Each joint rod of a robot hand is moved by a small screw that a gearmotor turns. Heights are from the top of the bearing plate, in mm, up positive.

1. The nut has an M3 × 0.8 thread and works between 2.5 and 34.
2. Pull on the nut, with the friction of its guide, is 186 N, 262 N at peak, and goes into a thrust bearing of 3 bore whose lower washer, 7.8 across, ends at −6.5.
3. A ball bearing of 3 bore lies from −2.05 to −0.05. A threaded collar is run down onto its inner ring to take out end play.
4. The motor's pinion lies 7.5 to the side, between −9.3 and −6.8: 25 teeth, module 0.3, turning this screw 1:1 with 57 mN·m, 79 at peak.
5. Greased, indoors. 3,000 a year.

Torque comes in at the bottom and leaves as pull further up, all on a 3 mm shaft. A separate gear would need a key or a bond at that diameter, so gear and screw are one piece of 303 stainless, turned from bar and then hobbed.

The gear has 25 teeth of module 0.3 and is 2.5 mm wide. Its peak tooth load is 79 mN·m / 3.75 mm = 21 N. Above it a 5.6 mm shoulder presses on the thrust washer and holds the teeth 0.3 mm clear of it. The shoulder is smaller than the gear's root circle, so the hob runs out freely.

The thread starts at −0.5 mm, below the top of the ball bearing, so the collar can reach the inner ring. It runs to 34 mm, where a 0.4 mm chamfer leads the nut on. The core is about 2.0 mm thick, and the peak pull gives 262/3.2 = 82 MPa. The peak torque adds 16 × 79/(π × 2.0³) = 50 MPa of shear.

The part in build123d (millimetres):

```python
"""Lead screw. z = 0 is the plate's top: gear, shoulder for the thrust bearing and journal below, M3 x 0.8 above."""

import math
from build123d import *

HOUSING_END = -51
WEB_T = 3
THRUST_T = 3.5
PLATE_T = WEB_T + THRUST_T
GEAR_MODULE = 0.3
GEAR_TEETH = 25
GEAR_W = 2.5
GEAR_GAP = 0.3
GEAR_LOW = -PLATE_T - GEAR_GAP - GEAR_W
LEAD_D = 3
LEAD_TOP = -17
ADD = Mode.ADD


def face_of(edges):
    face = Face(Wire([e for e in edges if e]))
    return face if face.normal_at().Z > 0 else -face


def line(a, b):
    return Edge.make_line(a, b) if (b - a).length > 1e-6 else None


def outline(points):
    """A polygon through (u, v); a third number rounds that corner."""
    corners, at = [], [Vector(p[0], p[1]) for p in points]
    for k, p in enumerate(points):
        a, b = (at[k - 1] - at[k]).normalized(), (at[(k + 1) % len(at)] - at[k]).normalized()
        r, half = p[2] if len(p) > 2 else 0, math.acos(max(-1, min(1, a.dot(b)))) / 2
        back = r / math.tan(half)
        ends = at[k] + a * back, at[k] + b * back
        corners.append((*ends, Edge.make_three_point_arc(ends[0], at[k] + (a + b).normalized() * (r / math.sin(half) - r), ends[1]) if r else None))
    return face_of([e for k, c in enumerate(corners) for e in (line(corners[k - 1][1], c[0]), c[2])])


def plan(sketch, z0, z1, mode=ADD):
    """Extrudes a sketch in (x, y) from z0 to z1."""
    extrude(Plane.XY.offset(z0) * sketch, z1 - z0, dir=(0, 0, 1), mode=mode)


def turned(profile, at=Plane.XZ, mode=ADD):
    """Revolves a profile (r, height) about the plane's upright axis."""
    revolve(at * outline(profile), Axis(at.origin, at.y_dir), mode=mode)


def polar(r, angle, about=(0, 0)):
    return about[0] + r * math.cos(math.radians(angle)), about[1] + r * math.sin(math.radians(angle))


SCREW_BOSS_D = 5.6
GEAR_BACKLASH = 0.04


def gear_outline():
    pitch = GEAR_MODULE * GEAR_TEETH / 2
    base, tip, root = pitch * math.cos(math.radians(20)), pitch + GEAR_MODULE, pitch - 1.25 * GEAR_MODULE
    involute = lambda r: math.degrees(math.tan(a := math.acos(min(base / r, 1))) - a)
    half = lambda r: 90 / GEAR_TEETH - math.degrees(GEAR_BACKLASH / 2 / pitch) + involute(pitch) - involute(r)
    edges = []
    for k in range(GEAR_TEETH):
        at = lambda r, s, n=0: Vector(polar(r, (k + n) * 360 / GEAR_TEETH + s * half(r)))
        edges += [line(at(root, -1), at(base, -1)), Edge.make_three_point_arc(at(base, -1), at(pitch, -1), at(tip, -1)), line(at(tip, -1), at(tip, 1)),
                  Edge.make_three_point_arc(at(tip, 1), at(pitch, 1), at(base, 1)), line(at(base, 1), at(root, 1)), line(at(root, 1), at(root, -1, 1))]
    return face_of(edges)


top, r = LEAD_TOP - HOUSING_END, LEAD_D / 2
with BuildPart() as screw:
    plan(gear_outline(), GEAR_LOW, GEAR_LOW + GEAR_W)
    turned([(0, GEAR_LOW), (SCREW_BOSS_D / 2, GEAR_LOW), (SCREW_BOSS_D / 2, -PLATE_T), (r, -PLATE_T), (r, top - 0.4), (r - 0.4, top), (0, top)])

result = screw.part
```
